A toothed belt runs on a small aluminium motor pulley that has one fixed flange. The other side stays open until the teeth are cut; then a separate flange closes it. Design that flange.

Measured from the end face of the teeth, the pulley has a step 17 mm in diameter and 1 mm high. A thin lip on the step is staked outward to 18 mm over the flange. The belt's back runs at 24.6 mm diameter. The finished pulley must pass through a 30 mm hole, in which it can sit 1 mm off centre.

The belt only brushes the flange, at up to 1,125 rpm, in a closed dry case. We need 1,200 a year.

A flat ring with almost no load should cost almost nothing. It is laser cut from 1 mm 5052-H32 sheet and tumbled, so the belt meets no sharp edge. At 1,200 a year a punch and die isn't worth buying.

The 1 mm thickness matches the step, so the staked lip clamps the ring against the teeth. The bore is 17.2 mm: it drops over the step with 0.1 mm all round, and the lip still covers its edge by 0.4 mm.

The outside is 27 mm. It stands 1.2 mm above the belt's back, enough to guide it, and keeps 0.5 mm from the 30 mm hole when the pulley is 1 mm off centre.

The part in FreeCAD (millimetres):

```python
"""Pulley flange."""

import FreeCAD as App
import Part
from FreeCAD import Vector

FLANGE_D = 27
FLANGE_T = 1
FLANGE_BORE = 17


def ring(inner, outer, length):
    return Part.makeCylinder(outer / 2, length).cut(Part.makeCylinder(inner / 2, length))


flange = ring(FLANGE_BORE + 0.2, FLANGE_D, FLANGE_T)

result = flange
Part.show(result)
```
